A tracked slope mower stands on five unsprung road wheels a side. This part carries one row of wheels inside its track.

Datum: the middle wheel's axle; x forward, heights from the axle line.
- Axles at x = 0, ±266 and ±532 mm. Each axle with its end boss fills 130 mm between two supports.
- At the outer support an M10 bolt passes through. At the inner one the boss has an 18 mm spigot.
- Wheels: 151 mm diameter, 112 mm wide.
- Two frame posts, 50 mm square tubes, are welded to the inner side with their middles at x = -511 and 547, from 25 mm below the axles to 78 mm above.
- The track tensioner, a 50 mm square tube, and a roller bracket stand on a flat top 83 mm above the axles.
- The track's lower run lies 75 mm below the axles.
- Worst load: the whole machine, 4.2 kN, on one wheel.
- Mud, stones and wet grass.
- 300 a year.

Two supports 130 mm apart with a flat top over the wheels make a channel, open downward. I laser-cut it from 4 mm S235 and fold it twice, so all ten axle holes come from one cut blank and each row is straight without a jig.

It is 138 mm wide outside and 115 mm deep. The underside of the top is 79 mm above the axles, which clears the wheels by 3.5 mm. The outer holes are 11 mm for the bolts and the inner ones 18.3 mm for the spigots.

Four shallow arches, 29 mm high, are cut between the wheels and leave 86 mm of depth. With 4.2 kN on the middle wheel, the bending moment at the next arch is about 0.84 kN m: 840,000 / 15,200 mm³ = 55 MPa, well below yield.

The outer cheek's ends slant from x = ±578 to ±546 mm and run out just below the fold. The inner cheek carries the posts, and the front one reaches x = 572 mm: on a slanted end its front wall would hang over from 12 mm below the axles upward, by up to 26 mm, with nothing to weld to. So the inner cheek runs straight up at x = ±578 mm to 71.5 mm above the axles, just below the fold. From x = 546 mm forward the post's top 6.5 mm stands above that edge, and the weld runs along the edge instead. Both ends are alike because the same part serves left and right. The edges get a 0.3 mm break before folding, because hands reach in here to change wheels.

The part in CadQuery (millimetres):

```python
"""Track beam. A channel; z = 0 is the line of the axles, and +y its inner cheek."""

import cadquery as cq

TRACK_BAND = 20
TRACK_LUG = 15
WHEEL_R, WHEEL_SINK, WHEEL_PITCH, WHEEL_COUNT = 75.5, 0.5, 266, 5  # wheels and rollers press into the rubber
WHEEL_Z = TRACK_LUG + TRACK_BAND + WHEEL_R - WHEEL_SINK
WHEEL_X = [(k - WHEEL_COUNT // 2) * WHEEL_PITCH for k in range(WHEEL_COUNT)]
BEAM_W, BEAM_T, BEAM_R, BEAM_TOP, BEAM_LOW = 138, 4, 5, 193, 78
BEAM_HALF_TOP, BEAM_HALF_LOW, SCALLOP_W, SCALLOP_H = 546, 578, 166, 29
BOSS_PILOT = 18
CLEAR = {3: 3.4, 4: 4.5, 5: 5.5, 6: 6.6, 8: 9, 10: 11, 12: 13}
EDGE_BREAK = 0.3  # cut edges that a hand meets are brushed before folding and coating

top, low = BEAM_TOP - WHEEL_Z, BEAM_LOW - WHEEL_Z
bend = top - BEAM_R - BEAM_T - 0.5  # the cheeks' ends run out just below the folds
scallop_r = (SCALLOP_W**2 / 4 + SCALLOP_H**2) / (2 * SCALLOP_H)
outer = [(BEAM_HALF_LOW, low), (BEAM_HALF_TOP, bend), (BEAM_HALF_TOP, top + 1)]
inner = [(BEAM_HALF_LOW, low), (BEAM_HALF_LOW, bend - 2), (BEAM_HALF_TOP, bend - 2), (BEAM_HALF_TOP, top + 1)]  # straight up, to weld the front post's front wall to

# Side profiles of the two cheeks
outer_end = (
    cq.Workplane("XZ")
    .polyline(outer + [(-x, z) for x, z in outer[::-1]])
    .close()
    .extrude(BEAM_W)
    .edges("|Y and <Z")
    .fillet(4)
)
inner_end = (
    cq.Workplane("XZ")
    .polyline(inner + [(-x, z) for x, z in inner[::-1]])
    .close()
    .extrude(-BEAM_W)
    .edges("|Y")
    .filter(lambda e: abs(e.Center().x) < BEAM_HALF_TOP + 1 and e.Center().z < top)
    .fillet(2)
    .edges("|Y and (<X or >X)")
    .fillet(4)
)
ends = outer_end.union(inner_end)

# Folded channel, open downwards
hollow = (
    cq.Workplane("XY", origin=(0, 0, low))
    .box(2 * BEAM_HALF_LOW, BEAM_W - 2 * BEAM_T, top - low - BEAM_T, centered=(True, True, False))
    .edges("|X and >Z")
    .fillet(BEAM_R)
)
piece = (
    cq.Workplane("XY", origin=(0, 0, low))
    .box(2 * BEAM_HALF_LOW, BEAM_W, top - low, centered=(True, True, False))
    .edges("|X and >Z")
    .fillet(BEAM_R + BEAM_T)
    .cut(hollow)
    .intersect(ends)
)

# Scallops between the wheels
for x in WHEEL_X[:-1]:
    scallop = (
        cq.Workplane("XZ", origin=(x + WHEEL_PITCH / 2, 0, low + SCALLOP_H - scallop_r))
        .circle(scallop_r)
        .extrude(BEAM_W, both=True)
    )
    piece = piece.cut(scallop)

# Break the cut edges on both faces: all but those across the sheet and the long fold lines
piece = (
    piece.edges()
    .filter(lambda e: all(abs(e.Length() - length) > 1e-3 for length in (BEAM_T, 2 * BEAM_HALF_TOP)))
    .chamfer(EDGE_BREAK)
)

# Axle holes in the outer cheek, boss pilots in the inner one
axles = [(x, 0) for x in WHEEL_X]
piece = piece.cut(cq.Workplane("XZ").pushPoints(axles).circle(CLEAR[10] / 2).extrude(BEAM_W))
piece = piece.cut(cq.Workplane("XZ").pushPoints(axles).circle((BOSS_PILOT + 0.3) / 2).extrude(-BEAM_W))

result = piece
```
